Please cover the laser scanner that stands up through the front deck of an indoor patrol robot. The cover keeps drips and knocks off it. We build 60 a year.

The datum is the scanner's axis at the deck's top surface. The deck has an 88 mm hole there and is crowned across the robot to a radius of 2,200 mm. The scanner's body is 84 mm across up to z = 9. Its window then tapers from 80 mm to 74 mm at z = 68.5. The scanner must see freely between z = 10 and z = 50 over at least 200°, centred straight ahead; the housing of a mast behind it blocks about 50° of the rest, and ultrasonic sensors watch the way back. Nothing may touch the scanner. Stay within 70 mm of the axis, since the deck's front edge and a hatch lie beyond. The deck is painted ABS.

The view decides the shape: a tapered cup with its front cut away from z = 9 to z = 52. The cut runs round the front and about 20° past each side, so 219° is open. The remaining 141° at the rear is one broad pillar that carries the roof.

The outside tapers from 101 mm at the foot to 86 mm at the top, 73 mm above the deck. The wall is 6 mm thick at the foot, which gives a broad ring to bond on the deck outside the 88 mm hole, and thins to 3 mm at the top. The underside is cut to the deck's crown, so the bond line is even.

About 2 mm stays free round the scanner's body, at least 3 mm round its window and 1.5 mm under the 3 mm roof.

The roof has a sloping brim all round, 110 mm across, with its rim from z = 52 to z = 55. Without it, water at the front would hang from the roof's lower edge, 82 to 90 mm across, straight over the gap round the scanner's body, 84 to 88 mm across, and could run down through the deck's hole. From the brim, drops land on the deck, 4 mm outside the 101 mm foot. Its underside rises 3 mm from the rim to the wall, so that no drop creeps back; water could bridge a groove 1 mm deep under a flat brim.

I sinter it in PA12 and paint it. The undercut between sill and roof would need a split mould, which 60 a year don't justify.

CAD program (build123d, mm):

```python
"""Lidar cowl. The deck's top surface, the brief's z = 0, lies at z = DECK_Z here; straight ahead is -y."""

from functools import cache
from build123d import *

DECK_Z = 438
DECK_CROWN = 2200
COWL_TOP, COWL_FOOT_D, COWL_TOP_D, COWL_WINDOW = 511, 102, 86, (447, 490)
COWL_BRIM_D, COWL_BRIM_T, COWL_BRIM_FALL = 110, 3, 4  # the brim slopes down to its rim


def turned(profile):
    """A closed (radius, z) outline, revolved about Z."""
    with BuildPart() as part:
        with BuildSketch(Plane.XZ):
            Polygon(*profile, align=None)
        revolve(axis=Axis.Z)
    return part.part


@cache
def deck_crown(inset=0):
    """All that lies under the crowned deck."""
    return Solid.make_cylinder(DECK_CROWN - inset, 1000, Plane((0, -500, DECK_Z - DECK_CROWN), x_dir=(0, 0, -1), z_dir=(0, 1, 0)))


foot = DECK_Z - 4
with BuildPart() as cowl:
    add(turned([(COWL_FOOT_D / 2 - 6, foot), (COWL_FOOT_D / 2, foot), (COWL_TOP_D / 2, COWL_TOP - 2), (COWL_TOP_D / 2 - 2, COWL_TOP), (0, COWL_TOP), (0, COWL_TOP - 3), (COWL_TOP_D / 2 - 3, COWL_TOP - 3)]))
    add(deck_crown(), mode=Mode.SUBTRACT)
    with BuildSketch(Plane.XY.offset(COWL_WINDOW[0])):
        Polygon((0, 0), (-70, 25), (-70, -70), (70, -70), (70, 25), align=None)
    extrude(amount=COWL_WINDOW[1] - COWL_WINDOW[0], mode=Mode.SUBTRACT)
    # The brim drops water outside the foot; it begins within the wall, and its rim is level with the top of the cut
    root, rim, low = COWL_TOP_D / 2, COWL_BRIM_D / 2, COWL_WINDOW[1]
    add(turned([(root, low + COWL_BRIM_FALL), (rim, low), (rim, low + COWL_BRIM_T), (root, low + COWL_BRIM_FALL + COWL_BRIM_T)]))

result = cowl.part
```
